This housing covers a cleaning robot's brush roller, leads the dirt up and back, and swings so that the roller follows the floor. 50,000 a year.

Datum: floor under the robot's centre; x right, y ahead, z up, in mm.
- Roller: axis y −30, z 18; radius 18.8; mouth x −69 to 74. Square bearing cap, 19.4, at x −75 to −66.5.
- Swing: 5.7° up, on 3 mm pins at y 10, z 17, x −64 and 26; up to 18 N each.
- Outlet: 43 × 15 oval at x 2.5, z 44.5. An elastic sleeve, 45.3 × 17.3 inside, covers y −51.8 to −55.5.
- Gear case: face x 77; screws at (y, z) −29.6, 43.7 and −7.4, 28.1.
- Guard under z 7.2: hooks at x −43.5 and 48.5 need catches with tops at z 9.8 (y −65 to −63.2) and z 18 (y −8).
- Rests on a plate at z 12, which begins at x −85, left of the mouth.
- Shell above: z 70. Its stop, a rib at x −3.5 to 8.5 and y −43 to −41.8, reaches down to z 59.4 and ends the swing. An air duct at z 44 lies over the tunnel's left end, from x −52 outward.

Everything here hangs on one piece, so the roller, its drive and its guard stay in line while they swing. PC-ABS takes the knocks, and injection moulding forms tunnel, arms and catches together.

The tunnel's roof lies 19.3 mm over the axis, 0.5 mm clear of the roller. The mould's core fills it from below; slides form the outlet and cross holes. Walls are 1.8 mm round the roller and about 1.6 to 2.3 mm on the chimney behind it.

The outlet ends in a spigot with a 1.4 mm wall. It stretches the sleeve by 0.25 mm all round, and a 0.6 mm bead keeps it on.

The two pivot arms are 4 mm wide and 5.8 mm high. With 18 N at 19 mm from the tunnel, they would see 342 / 22.4 = 15 MPa by themselves. The 1.8 mm wall that they spring from is the weak spot: without ribs, even if 20 mm of its length shares the moment, it would see 342 / 10.8 = 32 MPa. PC-ABS yields only near 50 MPa, but 32 is too much for knocks that come daily. So each arm has a 2 mm rib on its top that runs up the tunnel's wall to z 30. This makes the arm's foot 15.9 mm high instead of 5.8. The pull and push that bend the wall fall from 342 / 5.8 = 59 N to 342 / 15.9 = 22 N, and its stress falls about as much, to 32 × 22 / 59 = 12 MPa.

For the guard there are two ledges in front and two bars behind, each bar held between cheeks. A foot at the left rests on the plate at z 12 and sets the roller's lowest place.

The model, in build123d:

```python
"""Roller housing."""

import math
from build123d import *

WALL = 2
THIN = 1.6
DRAFT = 0.6  # degrees
PLAY = 0.3  # between mouldings that move
THIN_COVE = THIN / 2
SMALL_PILOT = 1.75
SIDES = (1, -1)  # right, left
FLOOR_Z = 10  # underside of the plate that the foot rests on
SHORT_PIN = (3, 10, 4)
ROLLER = (-30, 18)
TUNNEL_R = 19.3
MOUTH_X = (-69, 74)
ROLLER_MID = sum(MOUTH_X) / 2
GUARD_BOX, GUARD_Z = (-84.5, 84.5, -65.2, -6.4), (5.2, 7.2)
LATCH_X, CATCH_Z, CATCH_Y = (ROLLER_MID - 46, ROLLER_MID + 46), 18, -8  # the guard's latches, and the catches of its front hooks
CLIP_W = 20
CLIP_CATCH = (-65, -63.2, GUARD_Z[1], 9.8)
THROAT_W, THROAT_Z, THROAT_SLOPE = 43, (37, 52), (-20, 33.5)  # the throat, and where its front wall leaves the tunnel
SPIGOT_Y, SPIGOT_T, SPIGOT_BEAD = (-51.5, -55.5), 1.4, 0.6  # takes the elastic sleeve
FLOAT_PIVOT = (10, 17)
FLOAT_ARMS = (-64, 26)
ARM_RIB_T, ARM_RIB_EDGE = 2, [(3, 17), (-10, 30)]  # ribs on the pivot arms, and the (y, z) ends of their slanted edge
CASE_X = 77
OUT_MODULE = 0.7
OUT_TEETH = 23
CAP_SIZE = 19.4


def polar(radius, angle, centre=(0, 0)):
    return (centre[0] + radius * math.cos(math.radians(angle)), centre[1] + radius * math.sin(math.radians(angle)))


def heading(a, b):
    return math.degrees(math.atan2(b[1] - a[1], b[0] - a[0]))


FRONT = Plane((0, 0, 0), x_dir=(1, 0, 0), z_dir=(0, -1, 0))  # sketches in x and z; its z is -y
LAY_GEAR = polar(OUT_MODULE * OUT_TEETH, 58, ROLLER)
CASE_SCREWS = [polar(14.5, angle, LAY_GEAR) for angle in (124, -14)]
THROAT_AT, THROAT_SIZE = (ROLLER_MID, sum(THROAT_Z) / 2), (THROAT_W, THROAT_Z[1] - THROAT_Z[0])


def rect(x0, x1, y0, y1, r=0):
    with BuildSketch() as sketch:
        with Locations(((x0 + x1) / 2, (y0 + y1) / 2)):
            Rectangle(abs(x1 - x0), abs(y1 - y0))
        if r:
            fillet(sketch.vertices(), r)
    return sketch.sketch


def discs(places, d):
    with BuildSketch() as sketch:
        with Locations(*places):
            Circle(d / 2)
    return sketch.sketch


def disc(d, at=(0, 0)):
    return discs([at], d)


def outline(*points):
    area = sum(a[0] * b[1] - a[1] * b[0] for a, b in zip(points, points[1:] + points[:1]))
    with BuildSketch() as sketch:
        Polygon(*(points if area > 0 else points[::-1]), align=None)
    return sketch.sketch


def slot(a, b, width):
    with BuildSketch() as sketch:
        with Locations(((a[0] + b[0]) / 2, (a[1] + b[1]) / 2)):
            SlotCenterToCenter(math.dist(a, b), width, rotation=heading(a, b))
    return sketch.sketch


def oval(size, at=(0, 0), by=0.0):
    """A slot of that length along x and that height, grown by so much."""
    half = (size[0] - size[1]) / 2
    return slot((at[0] - half, at[1]), (at[0] + half, at[1]), size[1] + 2 * by)


def merged(sketches):
    first, *rest = sketches
    return first + rest if rest else first


def drafted(sketch, z0, z1, draft=DRAFT, on=Plane.XY):
    """The sketch, laid at z0 and drawn out to z1; it narrows on the way, or widens if the draft is negative."""
    solids = []
    for face in sketch.faces():
        solid = Solid.extrude(face.moved(Pos(0, 0, z0)), (0, 0, z1 - z0))
        if draft:
            solid = solid.draft([f for f in solid.faces() if abs(f.normal_at().Z) < 0.5], Plane((0, 0, z0), z_dir=(0, 0, z1 - z0)), draft)
        solids.append(solid.moved(on.location))
    return solids[0] if len(solids) == 1 else Part(solids)


def pad(sketch, z0, z1, draft=DRAFT, on=Plane.XY):
    add(drafted(sketch, z0, z1, draft, on))


def pocket(sketch, z0, z1, draft=DRAFT, on=Plane.XY):
    add(drafted(sketch, z0, z1, draft, on), mode=Mode.SUBTRACT)


def vault(box, z0, z1, r):
    """A drafted hood whose top is rounded about x."""
    solid = drafted(rect(*box), z0, z1)
    return solid.fillet(r, solid.edges().group_by(Axis.Z)[-1].filter_by(Axis.X))


def lean(height):
    return height * math.tan(math.radians(DRAFT))


def creases(shape, inside=True):
    """A shape's sharp inside corners, or its sharp outside edges."""
    sides = {}
    for face in shape.faces():
        for edge in face.edges():
            sides.setdefault(edge, []).append((face, edge))
    found = ShapeList()
    for (face, edge), (other, _) in (pair for pair in sides.values() if len(pair) == 2):
        first, second = face.normal_at(edge @ 0.5), other.normal_at(edge @ 0.5)
        if first.get_angle(second) > 20 and (first.cross(second).dot(edge % 0.5) < 0) == inside:
            found.append(edge)
    return found


def above(edges, z):
    return ShapeList(edge for edge in edges if (edge @ 0.5).Z > z + 0.01)


def tunnel(t):
    y, z = ROLLER
    r = TUNNEL_R + t
    return vault((MOUTH_X[0] - t, CASE_X - 1.8 + t, y - r - 0.1, y + r + 0.1), GUARD_Z[1] - (t == 0), z + r, r - 0.4)


def throat(by):
    return oval(THROAT_SIZE, THROAT_AT, by)


def chimney_width(t, y0, y1, top):
    half = THROAT_W / 2 + 0.8 + 1.25 * t
    return drafted(rect(ROLLER_MID - half, ROLLER_MID + half, y0, y1), GUARD_Z[1] - (t == 0), top)


def chimney(t):
    """Leads from the tunnel up to the throat, t outside its room."""
    rear, top, middle = ROLLER[0] - TUNNEL_R - 0.6 - 0.85 * t, THROAT_Z[1] + PLAY + t, THROAT_AT[1]
    y, z = THROAT_SLOPE[0] + 1.4 * t, THROAT_SLOPE[1]
    back = [(rear - lean(2 * middle - top), top), (rear - lean(middle), middle)] if t else [(rear + lean(top), top)]  # outside, it is drafted both ways from the spigot
    return chimney_width(t, -70, 0, top) & drafted(outline((rear, 0), (ROLLER[0], 0), (y, z), (y - top + z, top), *back), -50, 50, 0, Plane.YZ)


y, z = ROLLER
rim, half = GUARD_Z[1], CLIP_W / 2 + 0.4
with BuildPart() as housing:
    add(tunnel(1.8))
    add(chimney(THIN))
    pad(throat(SPIGOT_T), -SPIGOT_Y[0] - 1, -SPIGOT_Y[1], 0, FRONT)
    pad(throat(SPIGOT_T + SPIGOT_BEAD), -SPIGOT_Y[1] - 1, -SPIGOT_Y[1], 0, FRONT)
    pad(merged([rect(x - 2, x + 2, y + TUNNEL_R - 0.3, FLOAT_PIVOT[0] + 3.5) for x in FLOAT_ARMS]), FLOAT_PIVOT[1] - 2.9, FLOAT_PIVOT[1] + 2.9)
    (front, low), (back, top) = ARM_RIB_EDGE
    for x in FLOAT_ARMS:  # a rib spreads each arm's moment up the tunnel's wall
        add(drafted(rect(x - ARM_RIB_T / 2, x + ARM_RIB_T / 2, y - 1, front + 1), low, top)
            & drafted(outline((y, low), (front, low), (back, top), (y, top)), x - 5, x + 5, 0, Plane.YZ))
    for x in LATCH_X:  # catches of the guard: a bar between two cheeks behind, and a ledge before
        pad(merged([rect(x + s * half, x + s * (half + THIN), CLIP_CATCH[0], y - TUNNEL_R - 0.7) for s in SIDES]), rim, rim + 6)
        pad(rect(x - half - 0.5, x + half + 0.5, *CLIP_CATCH[:2]), *CLIP_CATCH[2:], 0)
        pad(rect(x - 7, x + 7, y + TUNNEL_R + 0.7, CATCH_Y), rim, CATCH_Z)
    pad(merged([rect(CASE_X - 8, CASE_X, a - 2.3, a + 2.3) for a, _ in CASE_SCREWS[:1]]), z + 15, CASE_SCREWS[0][1] + 2.5)  # lugs of the gear case
    pad(rect(CASE_X - 8, CASE_X, y + 15, CASE_SCREWS[1][0] + 2.4), CASE_SCREWS[1][1] - 2.5, CASE_SCREWS[1][1] + 2.5)
    pad(rect(GUARD_BOX[0] - 4, MOUTH_X[0] - 1, y + 12, y + 15), FLOOR_Z + WALL, FLOOR_Z + WALL + 12)  # rests on the chassis' floor
    for way, foot in ((tunnel(0), rim), (chimney(0).solid(), THROAT_Z[0])):
        add(way.fillet(THIN_COVE, above(creases(way, False), foot)), mode=Mode.SUBTRACT)
    pocket(throat(0), -SPIGOT_Y[1], -SPIGOT_Y[0] - 4, DRAFT, FRONT)
    pocket(rect(MOUTH_X[0] - 3, MOUTH_X[0] + 1, y - CAP_SIZE / 2 - 0.2, y + CAP_SIZE / 2 + 0.2), z + CAP_SIZE / 2 + 0.2, rim - 1, -DRAFT)
    pocket(slot(ROLLER, (y, 0), 14), CASE_X - 3, CASE_X + 1, 0, Plane.YZ)
    pocket(discs(CASE_SCREWS, SMALL_PILOT), CASE_X, CASE_X - 6, 0.5, Plane.YZ)
    for x in FLOAT_ARMS:
        pocket(disc(SHORT_PIN[0], FLOAT_PIVOT), x - 3, x + 3, 0, Plane.YZ)

result = housing.part
```
